Motor electronics for an exoskeleton's hip sit in a small box on the outside of the battery housing. This is the half that stands against the battery lid. Origin: the box's middle, on the lid's outer face.

- Circuit board 76 × 69 mm, underside at z = 9, holes at (±34, ±30.5). Screws of 2.9 mm come down through the cover and the board, and end at z = 2.
- Cover: its rim is 81 × 97 mm with 3 mm corners, and closes at z = 12.
- Battery lid: flat and closed behind the box. Four 2.9 mm tapping screws come through it at (±18, ±22) and end at z = 7.9.
- Loads are the box's own weight, tugs on cables and knocks in a clinic.
- Every gram counts, as a child wears it.
- Need: 20 a year.

At 20 a year a mould is out of the question, and sintered PA12 gives thin walls and screw bosses in one piece. The tray is 81 × 97 × 12 mm with walls of 1.6 mm, so its rim meets the cover's.

Four 7 mm bosses carry the board at 9 mm, with 2.3 mm pilot holes in which the tapping screws cut their own thread. Four more take the screws from the battery lid. They end at 7.5 mm, and the screw tips at 7.9 mm still lie 1.1 mm under the board.

The battery lid closes the box from behind, so most of the floor is not needed. A cross-shaped window, 62 × 32 mm joined with 24 × 76 mm, opens about 3,000 mm² and saves some 5 g. Its arms pass between the bosses, which keep their footing on the floor that remains.

CAD program (CadQuery, mm):

```python
"""Hip base. The battery's lid closes the window in its floor"""

import cadquery as cq

PILOT = 2.3  # for 2.9 mm screws that cut their own thread in the printed pieces
WALL, BOX_R = 1.6, 3  # printed boxes
HIP_BOX = (81, 97, 40)
BOX_SEAM = 12
HIP_BOX_SCREWS = [(x, y) for x in (-18, 18) for y in (-22, 22)]
BOARD_SCREWS = [(x, y) for x in (-34, 34) for y in (-30.5, 30.5)]


def block(width, height, start, end, radius):
    """An upright block centred on the axis, with rounded corners."""
    return (
        cq.Workplane("XY", origin=(0, 0, start))
        .box(width, height, end - start, centered=(True, True, False))
        .edges("|Z")
        .fillet(radius)
    )


def pins(points, start, end, diameter):
    return cq.Workplane("XY", origin=(0, 0, start)).pushPoints(points).circle(diameter / 2).extrude(end - start)


BOARD_AT = 9


def tray(size, seam):
    inside = block(size[0] - 2 * WALL, size[1] - 2 * WALL, WALL, seam, BOX_R - WALL)
    return block(size[0], size[1], 0, seam, BOX_R).cut(inside)


def make_drive_base(size, pilots):
    return (
        tray(size, BOX_SEAM)
        .union(pins(BOARD_SCREWS, WALL, BOARD_AT, 7))
        .cut(pins(BOARD_SCREWS, 1, BOARD_AT, PILOT))
        .union(pins(pilots, WALL, 7.5, 7))
        .cut(pins(pilots, 0, 7.5, PILOT))
    )


result = (
    make_drive_base(HIP_BOX, pilots=HIP_BOX_SCREWS)
    .cut(block(62, 32, 0, WALL, BOX_R))
    .cut(block(24, 76, 0, WALL, BOX_R))
)
```
